- Upright that carries the lift of a sampling needle: guide rod, lead screw, motor and two end sensors.
- Datum: x from the instrument's middle, y back from its front, z up from the bench.
- Rod's top end: (40, 69), z = 173, M3 thread.
- Screw: (56.7, 77), flanged bearing 11 outside at the same height; in use it pushes up with 80 N.
- Motor: (118, 85), face up at z = 162; 22 pilot, M3 on a 31 square, 1.5 of belt travel along x.
- Support: a steel tab against the side face x = 90; M3 at (y, z) = (73, 74), (99, 76), (84, 99), 3 mm dowels at (81, 75), (99, 98).
- Lower bearing plate, screwed inside the same side: M3 at (91, 64.7), (100, 64.7).
- Sensors inside that side: M2.5 at (68.5, 92), (77, 151.5).
- A needle cover screws to the front, y = 55: M3 at (38.5, 86); its second hole, 3 wide, is at (44, 86).
- The front also has a 7.5 flush plug at (54, 86), and a 4 hole, countersunk to 5.5, at (38.5, 60).
- Room: x = 32 to 145, y = 55 to 110, z = 55 to 180; beyond x = 92 only above z = 122, because the metering pump lies below.
- Per year: 3,000.

Rod, screw and motor need three faces at right angles, so I fold them from one 1.5 mm galvanised blank: front plate, roof, side and a motor deck bent outwards from the side.

The roof holds the screw's upper bearing and the rod. The 80 N act about 21 mm behind the front plate; on the 54 mm wide fold that is 1,680 / 20.3 = 83 MPa, even before the rod helps to hold the roof down.

The motor hangs under its own deck at z = 162, beside the tower, so belt and pulleys lie above it and the lifting arm keeps its room. Slots along x set the belt.

The side does most of the joining. It takes three clinch nuts and two pressed dowels toward the supporting tab, clearance holes for the lower plate, and two nuts for the sensors.

Seats for bearing and dowels are reamed after bending, because laser-cut holes are not close enough for press fits. The clinch nuts go into their holes as cut, within +0.08, because the sheet flows round their shanks.

The part in OpenSCAD (millimetres):

```openscad
// Needle tower.

$fn = 96;
eps = 0.01;

FRAME_SHEET = 1.5;
CLINCH = 4.2;  // hole for self-clinching nuts and standoffs, M2.5 and M3
F685 = 10.99;
NEMA17 = 42;
NEMA17_HOLES = 31;
PILOT = 22;
TOWER_X = [33, 90];
TOWER_Y = 55;
TOWER_Z = [55.5, 174.5];
MOTOR_DECK = 162;
TOWER_SCREWS = [[73, 74], [99, 76], [84, 99]];
TOWER_DOWELS = [[81, 75], [99, 98]];
BRACKET_SCREWS = [[91, 64.7], [100, 64.7]];
SHIELD_SCREW = [38.5, 86];
SHIELD_HOLE = [44, 86];
TOWER_HOLE = [38.5, 60];
TOWER_SINK = [4, 5.5];
TOWER_PLUG = [54, 86];
PLUG_D = 7.5;
NEEDLE_ROD = [40, 69];
NEEDLE_SPINDLE = [56.7, 77];
NEEDLE_MOTOR = [118, 85];
ROD_HOLE = 3.2;
NEEDLE_HOMES = [[68.5, 92], [77, 151.5]];

module rect(u0, u1, v0, v1) {
    translate([u0, v0]) square([u1 - u0, v1 - v0]);
}

module discs(d, centres) {
    for (c = centres) translate(c) circle(d = d);
}

// Slots along the first axis.
module slots(length, width, centres) {
    for (c = centres)
        hull()
            for (s = [-1, 1])
                translate([c[0] + s * (length - width) / 2, c[1]]) circle(d = width);
}

// Extrudes a sketch of (y, z), (x, z) or (x, y) along X, Y or Z.
module pad(axis, start, end) {
    if (axis == "X")
        translate([start, 0, 0]) rotate([90, 0, 90]) linear_extrude(end - start) children();
    else if (axis == "Y")
        translate([0, end, 0]) rotate([90, 0, 0]) linear_extrude(end - start) children();
    else
        translate([0, 0, start]) linear_extrude(end - start) children();
}

module pocket(axis, start, end) {
    pad(axis, start - eps, end + eps) children();
}

// A square bend of inside radius t along an axis; corner is the sharp outer corner, legs the ways its two walls run.
module fold(axis, start, end, corner, legs, t) {
    u = -3 * t * legs[0];
    v = -3 * t * legs[1];
    pad(axis, start, end)
        translate(corner + 2 * t * legs)
            intersection() {
                difference() {
                    circle(2 * t);
                    circle(t);
                }
                polygon([[0, 0], [u, 0], [u, v], [0, v]]);
            }
}

// Pilot and screw holes for a stepper; slots where it slides to tension its belt.
module motor_holes(at, holes, travel) {
    slots(PILOT + 0.2 + travel, PILOT + 0.2, [at]);
    slots(3.4 + travel, 3.4, [for (a = [-1, 1], b = [-1, 1]) at + [a, b] * holes / 2]);
}

module needle_tower() {
    t = FRAME_SHEET;
    x0 = TOWER_X[0];
    x1 = TOWER_X[1];
    y = TOWER_Y;
    low = TOWER_Z[0];
    top = TOWER_Z[1];
    back = NEEDLE_MOTOR[1] + NEMA17 / 2;
    step = MOTOR_DECK - t - 4;

    difference() {
        union() {
            pad("Y", y, y + t) rect(x0, x1 - 2 * t, low, top - 2 * t);
            fold("X", x0, x1 - 2 * t, [y, top], [1, -1], t);
            pad("Z", top - t, top)
                hull() {
                    rect(x0, x1 - 2 * t, y + 2 * t, 88 - 8);
                    translate([x1 - 2 * t - 2, 88 - 2]) circle(2);
                    translate([x0 + 8, 88 - 8]) circle(8);
                }
            fold("Z", low, step, [x1, y], [-1, 1], t);
            pad("X", x1 - t, x1)
                polygon([
                    [y + 2 * t, low], [back, low], [back, MOTOR_DECK - t],
                    [63, MOTOR_DECK - t], [63, step], [y + 2 * t, step]
                ]);
            fold("Y", 63, back, [x1 - t, MOTOR_DECK + t], [1, -1], t);
            pad("Z", MOTOR_DECK, MOTOR_DECK + t)
                hull() {
                    rect(x1 + t, 141 - 2, 63, back);
                    for (v = [63 + 2, back - 2]) translate([141 - 2, v]) circle(2);
                }
        }

        pocket("Y", y, y + t) {
            discs(CLINCH, [SHIELD_SCREW]);
            discs(3, [SHIELD_HOLE]);
            discs(TOWER_SINK[0], [TOWER_HOLE]);
            discs(PLUG_D, [TOWER_PLUG]);
        }
        translate([TOWER_HOLE[0], y - eps, TOWER_HOLE[1]])
            rotate([-90, 0, 0])
                cylinder(h = TOWER_SINK[1] / 2 + eps, r1 = TOWER_SINK[1] / 2 + eps, r2 = 0);
        pocket("Z", top - t, top) {
            discs(ROD_HOLE, [NEEDLE_ROD]);
            discs(F685, [NEEDLE_SPINDLE]);
        }
        pocket("Z", MOTOR_DECK, MOTOR_DECK + t) motor_holes(NEEDLE_MOTOR, NEMA17_HOLES, 1.5);
        pocket("X", x1 - t, x1) {
            discs(CLINCH, concat(TOWER_SCREWS, NEEDLE_HOMES));
            discs(3, TOWER_DOWELS);
            discs(3.4, BRACKET_SCREWS);
        }
    }
}

needle_tower();
```
